This plate is the underside of a quadcopter's body. It clamps four arm roots from below and carries the camera mount in the nose. Datum: middle of the aircraft, x right, y toward the tail; sizes in mm.

- M3 screws from below: (±9.5, ±28), (±15.25, ±15.25) and (±16.2, -82.5).
- Locating pins, 2.5 in diameter, fixed in the arms: (±4.5, ±22) and (±17.5, ±29). They must slip in.
- Two camera cheeks, 2.5 thick, stand on it. Their tabs, 5.5 long in y, are centred at (±10.75, -80.5) and must stand without play or further fixings.
- The arms leave at 35.5 degrees to x; each motor lifts with 42 N, 171 outside the root.
- A circuit board above the middle needs cooling air.
- The top face is 8 above the ground. Screw heads 1.65 high hang below the plate, and 3 must stay free under them.
- 10,000 a year.

The ground sets the thickness: 8 - 3 - 1.65 leaves 3.35 mm, so I take 3 mm sheet. Phenolic laminate routes cleanly, does not conduct and needs no tooling. Whether 3 mm clamps the arms well enough at 42 N is to be tested.

The outline spreads to about 51 mm over the front arm roots and 55 mm over the rear ones, and draws in to 44 mm beside the boards. A 30 x 12 mm slot lightens the nose, and a 10 mm hole in the middle lets air up.

Screw holes are 3.2 mm. Pin holes are 2.6 mm, so that four arms with two pins each still drop in. Both have 0.3 mm chamfers on top, where the pins enter.

The tab slots are 5.45 x 2.55 mm: tight by 0.05 mm along the tab and free by 0.05 mm across it. Their corners are relieved at 0.8 mm radius, which a 1.5 mm cutter can follow. Set diagonally into the corners, the reliefs would eat into the slot's ends, where the tab is tight, and leave a ridge only 0.29 mm wide against a tab 2.5 mm thick: too little to keep a cheek free of play. So they lie in the long sides, with their centres 1.275 mm across and 1.925 mm along from the slot's middle; the end faces stay straight over their full 2.55 mm.

The model, in CadQuery:

```python
"""Lower plate."""

import cadquery as cq

LOWER_T = 3
CHEEK_T = 2.5
M3_HOLE = 3.2
LEAD_IN = 0.3
NOSE_POST = (16.2, -82.5)
ROOT_SCREW = (9.5, 28)
STACK_PITCH = 30.5  # standard 30.5 x 30.5 flight stack
WAIST = 22  # half the width of the plates beside the stack
AIR_HOLE = 10  # under the speed controller
DOWELS = [(4.5, 22), (17.5, 29)]
DOWEL_D = 2.5
DOWEL_PLAY = 0.1
TAB_Y, TAB_L, TAB_RELIEF = -80.5, 5.5, 0.8
TAB_PRESS, TAB_PLAY = 0.05, 0.05  # a tab is tight along its slot, and slips in across it
CAMERA_W = 19
CHEEK_X = (CAMERA_W + CHEEK_T) / 2


def outline(corners, thickness):
    """A plate through corners (x, y, radius)."""
    body = cq.Workplane("XY").polyline([c[:2] for c in corners]).close().extrude(thickness)
    for x, y, r in corners:
        body = body.edges(cq.selectors.NearestToPointSelector((x, y, thickness / 2))).fillet(r)
    return body


def both_sides(half):
    return half + [(-x, y, r) for x, y, r in reversed(half)]


def pair(point):
    return [(-point[0], point[1]), point]


def four(point):
    return pair((point[0], -point[1])) + pair(point)


STACK_SCREW = (STACK_PITCH / 2, STACK_PITCH / 2)
DOWEL_PLACES = [p for dowel in DOWELS for p in four(dowel)]


def tab_slot():
    """For a cheek's tab. The corners are relieved into the long sides, so that the ends, where a tab is tight, stay straight."""
    x, y, r = (CHEEK_T + TAB_PLAY) / 2, (TAB_L - TAB_PRESS) / 2, TAB_RELIEF
    return (
        cq.Workplane("XY")
        .moveTo(-x, y)
        .lineTo(x, y)
        .threePointArc((x + r, y - r), (x, y - 2 * r))
        .lineTo(x, -y + 2 * r)
        .threePointArc((x + r, -y + r), (x, -y))
        .lineTo(-x, -y)
        .threePointArc((-x - r, -y + r), (-x, -y + 2 * r))
        .lineTo(-x, y - 2 * r)
        .threePointArc((-x - r, y - r), (-x, y))
        .close()
        .extrude(LOWER_T)
    )


def lead_in(diameter):
    """The sizes of a through hole with a chamfered mouth."""
    return diameter, diameter + 2 * LEAD_IN, 90


nose = [(6, -97.5, 3), (10.5, -100, 2.5), (14, -97, 3), (18.6, -89.5, 8), (20.8, -81, 5), (15.5, -73, 5)]
middle = [(15.5, -46, 4), (26, -38.5, 4), (WAIST, -22, 12), (WAIST, 20, 12), (28, 33, 4), (21, 41, 4), (13, 35.5, 4)]
plate = outline(both_sides(nose + middle), LOWER_T)
for x, y in pair((CHEEK_X, TAB_Y)):
    plate = plate.cut(tab_slot().translate((x, y, 0)))
plate = (
    plate.faces(">Z")
    .workplane(origin=(0, 0, LOWER_T))
    .hole(AIR_HOLE)
    .pushPoints([(0, -58)])
    .slot2D(30, 12, 90)
    .cutThruAll()
    .pushPoints(pair(NOSE_POST) + four(ROOT_SCREW) + four(STACK_SCREW))
    .cskHole(*lead_in(M3_HOLE))
    .pushPoints(DOWEL_PLACES)
    .cskHole(*lead_in(DOWEL_D + DOWEL_PLAY))
)

result = plate
```
